An emergency stop button stands out beside a robot's dart launcher on this bracket, one a year, and must take a palm blow of 300 N straight down its axis. From the centreline, rear end and top of the launcher's bed, which is 80 mm wide and 20 thick, the button's panel lies 100 mm to the right, 151 along and 105 up; the button needs a 22.3 mm hole, a 3 mm panel and 47 mm of depth for contacts 38 mm long. M5 nuts fit slots along the bed's side and under it, 30 mm from the centreline, but other fittings leave only 26 to 156 mm of its length free; a slider passes up to 50 mm out, 13 mm above the bed, its carriages up to 44 mm out and only 3 mm above the bed, and 45 mm up the bowstring sweeps the space ahead of about 140 mm along, at 80 mm out.

The blow lands 60 mm outside the bed, and the string bars the straight way up. So a hollow arm rises behind the string's sweep and carries a box, open below, whose lower edge is 11 mm above it. Sintered PA12 makes this in one piece, with 2.5 mm walls and two 12 mm holes that let the powder out of the arm.

At its root the arm is about 37 x 33 mm: 300 × 46 / 3,400 gives 4 MPa in bending. The blow also lands 37 mm ahead of the arm's middle, and as the arm climbs at about 40°, 300 × 37 × sin 40° / 3,200 adds 2 MPa at the corners, which makes 6.3. It twists the arm too: 300 × 37 × cos 40° / (2 × 2.5 × 34.5 × 31) gives 1.6 MPa of shear, and √(6.3² + 3 × 1.6²) is about 7 in all, of the 45 or so that PA12 bears. The base wraps the bed's edge, with two M5 screws in the side and two from below. Its toe reaches 50 mm in under the bed. No ledge rests on the bed, so the tower hangs on the screws from below, 70 mm in from the blow and 40 mm from the toe's end. Without the grip of the side screws, the toe presses up with 300 × 70 / 40 = 525 N, and the two screws from below pull with 825 N together. Two small holes in the box's outer side admit the button's leads.

The model, in CadQuery:

```python
"""Stop tower. Holds the stop button out to the right of the bed: the box above the string's sweep, the hollow arm behind it.

x counts from the bed's centreline; y = 0 lies 15 mm ahead of the bed's rear end, and z = 0 lies 248 mm below its top.
"""

import cadquery as cq

CLEAR = {2.2: 2.4, 2.5: 2.9, 2.9: 3.3, 3: 3.4, 3.5: 3.9, 4: 4.5, 5: 5.5}  # clearance hole by screw size
PROFILE = 20
BED_CELLS = 4
BED_W = 238
BED_HALF, BED_TOP, BED_UNDER = BED_CELLS * PROFILE / 2, BED_W + PROFILE / 2, BED_W - PROFILE / 2
GUIDE_X = 30
HEAD_SINK_D = 10.5
STOP_AT, STOP_PANEL_T, STOP_BOX, STOP_HOLE, STOP_WALL = (100, 136, 353), 3, (40, 50, 48), 22.3, 2.5
TOWER_U, TOWER_WALL, TOWER_BACK, TOWER_KNEE_W, TOWER_ROOT_X = 82, 2.5, 4.5, (274, 268), (46, 62)  # a hollow arm
TOWER_SEAT, TOWER_BASE_U, TOWER_SIDE_SCREWS_U, TOWER_UNDER_SCREWS_U = 7, (68, 140), (75, 130), (104, 132)  # its base wraps the bed's edge
TOWER_HEEL, TOWER_TOE, TOWER_VENT_D = 14, (-10, 4), 12
STOP_TERMINAL = (5, 14, -42)
STOP_LEAD_HOLE = 4


def across(y):
    """The plane at y whose sketch is x, z and which extrudes toward -y."""
    return cq.Workplane("XZ", origin=(0, y, 0))


x, u, top = STOP_AT
floor, back, inner, outer = top - STOP_BOX[2], u - STOP_BOX[1] / 2, x - STOP_BOX[0] / 2, x + STOP_BOX[0] / 2
front, face, heel = back + TOWER_BACK, BED_HALF + TOWER_SEAT, BED_UNDER - TOWER_HEEL

runout = (  # it runs out up the box's back
    cq.Workplane("YZ", origin=(inner, 0, 0))
    .polyline([(TOWER_U, floor), (back, top), (TOWER_U, top)])
    .close()
    .extrude(STOP_BOX[0])
)
vents = (  # ways out for the powder
    across(TOWER_U)
    .pushPoints([(TOWER_ROOT_X[1], BED_W - 2), (x, floor - TOWER_VENT_D)])
    .circle(TOWER_VENT_D / 2)
    .extrude(-TOWER_WALL)
)
arm = (
    across(front)
    .polyline([
        (TOWER_ROOT_X[0], heel),
        (TOWER_ROOT_X[1], heel),
        (outer, TOWER_KNEE_W[1]),
        (outer, top),
        (inner, top),
        (inner, TOWER_KNEE_W[0]),
        (TOWER_ROOT_X[0], BED_TOP),
    ])
    .close()
    .extrude(front - TOWER_U)
    .cut(runout)
    .solids()
    .shell(-TOWER_WALL, kind="intersection")
    .cut(vents)
)

box = (
    cq.Workplane("XY", origin=(x, u, floor))
    .box(*STOP_BOX, centered=(True, True, False))
    .edges("|Z")
    .fillet(5)
)
room_depth = STOP_BOX[1] - STOP_WALL - TOWER_BACK
room = (
    cq.Workplane("XY", origin=(x, front + room_depth / 2, floor))
    .box(STOP_BOX[0] - 2 * STOP_WALL, room_depth, STOP_BOX[2] - STOP_PANEL_T, centered=(True, True, False))
    .edges("|Z")
    .fillet(2.5)
)
stop_hole = cq.Workplane("XY", origin=(x, u, floor)).circle(STOP_HOLE / 2).extrude(STOP_BOX[2])
lead_holes = (
    cq.Workplane("YZ", origin=(x, 0, 0))
    .pushPoints([(u + s * STOP_TERMINAL[1], top + STOP_TERMINAL[2]) for s in (-1, 1)])
    .circle(STOP_LEAD_HOLE / 2)
    .extrude(STOP_BOX[0])
)
side_screws = (
    cq.Workplane("YZ", origin=(BED_HALF, 0, 0))
    .pushPoints([(at, BED_W) for at in TOWER_SIDE_SCREWS_U])
    .circle(CLEAR[5] / 2)
    .extrude(TOWER_SEAT)
)
under = cq.Workplane("XY", origin=(0, 0, heel)).pushPoints([(GUIDE_X, at) for at in TOWER_UNDER_SCREWS_U])
under_screws = under.circle(CLEAR[5] / 2).extrude(TOWER_HEEL)
under_heads = under.circle(HEAD_SINK_D / 2).extrude(TOWER_HEEL - TOWER_SEAT, combine=False)

tower = (
    across(TOWER_BASE_U[1])
    .polyline([
        (BED_HALF, BED_TOP),
        (BED_HALF, BED_UNDER),
        (TOWER_TOE[0], BED_UNDER),
        (TOWER_TOE[0], BED_UNDER - TOWER_TOE[1]),
        (GUIDE_X, heel),
        (face, heel),
        (face, BED_TOP),
    ])
    .close()
    .extrude(TOWER_BASE_U[1] - TOWER_BASE_U[0])
    .union(arm)
    .union(box)
    .cut(room)
    .cut(stop_hole)
    .cut(lead_holes)
    .cut(side_screws)
    .cut(under_screws)
    .cut(under_heads)
)

result = tower
```
